This shaft carries three planet gears and drives the customer's hub. Datum: the gearbox's mounting face, positive toward the motor.

- Hub: 24 mm bore, 40 mm long, from -61; key 8 × 7 × 30.
- Lip seal for a 28 mm track, from -17.5 to -10.5.
- Bearings: 30 × 62 × 16 from -7, fixed endways; 60 × 78 × 10 from 38.5, floating. Both are pressed on from their own ends.
- Planets: 34.24 mm over the teeth, 14 mm wide, centred at 26.1 on a 21.6 mm radius, each between two 1 mm washers. They turn on 10 mm pins 32 mm long.
- A 12 mm sun gear enters from the rear as far as 18.
- The ring gear's teeth leave a 74.7 mm bore.
- The housing's 62 mm bore for the front bearing runs on to 14, and its circlip lies from 9 to 11; the carrier must clear both.
- Loads: 54 N m; 2,060 N radial at -41; 1,030 N axial.
- Quantity: 3,000 a year.

Shaft and planet carrier are one piece, so no joint has to pass 54 N m and the bending moment. The 65 mm carrier on a 24 mm shaft would waste most of a bar, so it is upset forged in 42CrMo4, then turned, milled and ground.

At the 24 mm shoulder the moment is 2,060 × 20 = 41 N m, or 30 MPa. The seal's track is 28 mm, thinner than the 30 mm seat behind it, so the bearing passes without scoring it. A shoulder and a circlip groove fix that bearing.

Three windows, 38.5 × 16.2 mm, let each planet in from the side with its washers and 0.2 mm of end play. The pins are held on both sides of the window. Their 9.97 mm holes make a press fit and are bored last, true to the ground seats. They leave 3.4 mm of steel under the rear bearing's seat. A 26 mm bore from the rear admits the sun.

CAD program (CadQuery, mm):

```python
"""Output shaft."""

import cadquery as cq

LEAD = 0.5                      # lead-in chamfer
ROOT = -0.5                     # radius at the root of a turned shoulder
SEAT = 0.01                     # k5 bearing seats lie this much over the bore
CENTRE_HOLE = 4                 # 60 degree centre in the front end
B6206 = (30, 62, 16)
B6812 = (60, 78, 10)
SHAFT_CLIP = {25: (23.9, 1.2, 1.3), 30: (28.6, 1.5, 1.6)}                           # DIN 471: groove, thickness, groove width
OUTPUT_SEAL = (28, 45, 7)
CLIP_LAND = 0.1                                         # the land before a shaft's circlip lies this much under the bearing's bore
MODULE = 0.8
SUN_TEETH, PLANET_TEETH, PLANETS = 12, 42, 3
ORBIT = MODULE * (SUN_TEETH + PLANET_TEETH) / 2
PLANET_W = 14
PIN_DRILL, PIN_HOLE, PIN_BORED = 9.6, 9.97, 37
THRUST_T = 1
END_PLAY = 0.2
RING_AT = 18
SEAL_FLOOR = -10.5
NOSE_BEARING_AT = -7
TIP, OUTPUT_D, OUTPUT_L = -61, 24, 40       # 24 h6 with a DIN 6885 key
KEY_W = 8
KEY_H = 7
KEYWAY_W, KEYWAY_L, KEYWAY_DEPTH = KEY_W - 0.03, 35, 4      # P9
CARRIER_D, CARRIER_SEAT_AT, CARRIER_END = 65, 38.5, 48.5
WINDOW_AT, WINDOW_L, WINDOW_W, WINDOW_R, WINDOW_FLOOR = RING_AT, PLANET_W + 2 * THRUST_T + END_PLAY, 38.5, 4.2, 6
CARRIER_BORE, CARRIER_BORE_AT = 26, 16.5
OUTPUT_OUTSIDE = [(CENTRE_HOLE, TIP), (OUTPUT_D, TIP, 1), (OUTPUT_D, TIP + OUTPUT_L, ROOT),
                  (OUTPUT_SEAL[0] - 2.7, TIP + OUTPUT_L), (OUTPUT_SEAL[0], TIP + OUTPUT_L + 3), (OUTPUT_SEAL[0], SEAL_FLOOR - 0.8),       # the seal's lead-in and track
                  (B6206[0] - CLIP_LAND, SEAL_FLOOR - 0.2), (B6206[0] - CLIP_LAND, NOSE_BEARING_AT - 1), (B6206[0] + SEAT, NOSE_BEARING_AT - 0.5),
                  (B6206[0] + SEAT, NOSE_BEARING_AT + B6206[2], -0.8), (38, NOSE_BEARING_AT + B6206[2]), (38, 12, -0.8), (60, 12, LEAD), (60, 15, -0.8),
                  (CARRIER_D, 15, LEAD), (CARRIER_D, CARRIER_SEAT_AT), (B6812[0] + SEAT, CARRIER_SEAT_AT), (B6812[0] + SEAT, CARRIER_END, LEAD)]
OUTPUT_BORE = [(CARRIER_BORE, CARRIER_END, LEAD), (CARRIER_BORE, CARRIER_BORE_AT, ROOT), (0, CARRIER_BORE_AT)]
CARRIER_RELIEF = (B6812[0] - 0.5, CARRIER_SEAT_AT, 1.5)     # for the thin ring's small corner and the grinding wheel
OUTPUT_GROOVE = (SHAFT_CLIP[30][0], NOSE_BEARING_AT - SHAFT_CLIP[30][2], SHAFT_CLIP[30][2])


def section(points):
    """The half section inside a closed turned outline, on the XZ plane; its square corners are chamfered (size > 0) or rounded (size < 0)."""
    at = [cq.Vector(p[0] / 2, p[1]) for p in points]
    path = cq.Workplane("XZ").moveTo(at[0].x, at[0].y)
    for k, point in enumerate(points[1:], 1):
        size = point[2] if len(point) > 2 else 0
        if not size:
            path = path.lineTo(at[k].x, at[k].y)
            continue
        a = at[k] + (at[k - 1] - at[k]).normalized() * abs(size)
        b = at[k] + (at[(k + 1) % len(at)] - at[k]).normalized() * abs(size)
        path = path.lineTo(a.x, a.y)
        if size > 0:
            path = path.lineTo(b.x, b.y)
        else:
            path = path.tangentArcPoint((b.x, b.y), relative=False)
    return path.close()


def groove(size, skin):
    """The ring cut by a groove (diameter, from z, width) in a round face of diameter skin."""
    d, z, width = size
    out = skin + (skin - d)
    return cq.Workplane("XY", origin=(0, 0, z)).circle(out / 2).circle(d / 2).extrude(width)


shaft = section([(0, TIP + 0.866 * CENTRE_HOLE), *OUTPUT_OUTSIDE, *OUTPUT_BORE]).revolve(360, (0, 0), (0, 1))
shaft = shaft.cut(groove(OUTPUT_GROOVE, B6206[0])).cut(groove(CARRIER_RELIEF, B6812[0]))

keyway = (
    cq.Workplane("YZ", origin=(OUTPUT_D / 2 - KEYWAY_DEPTH, 0, TIP))
    .slot2D(2 * KEYWAY_L, KEYWAY_W, 90)
    .extrude(KEY_H)
)
shaft = shaft.cut(keyway)

window = (
    cq.Workplane("YZ", origin=(WINDOW_FLOOR, 0, WINDOW_AT + WINDOW_L / 2))
    .rect(WINDOW_W, WINDOW_L)
    .extrude(CARRIER_D / 2)
    .edges("|X")
    .fillet(WINDOW_R)
)
for k in range(PLANETS):
    shaft = shaft.cut(window.rotate((0, 0, 0), (0, 0, 1), 360 / PLANETS * k))

shaft = (
    shaft.copyWorkplane(cq.Workplane("XY", origin=(0, 0, CARRIER_END)))
    .polarArray(ORBIT, 0, 360, PLANETS)
    .cboreHole(PIN_DRILL, PIN_HOLE, PIN_BORED, PIN_BORED + 0.5)
)

result = shaft
```
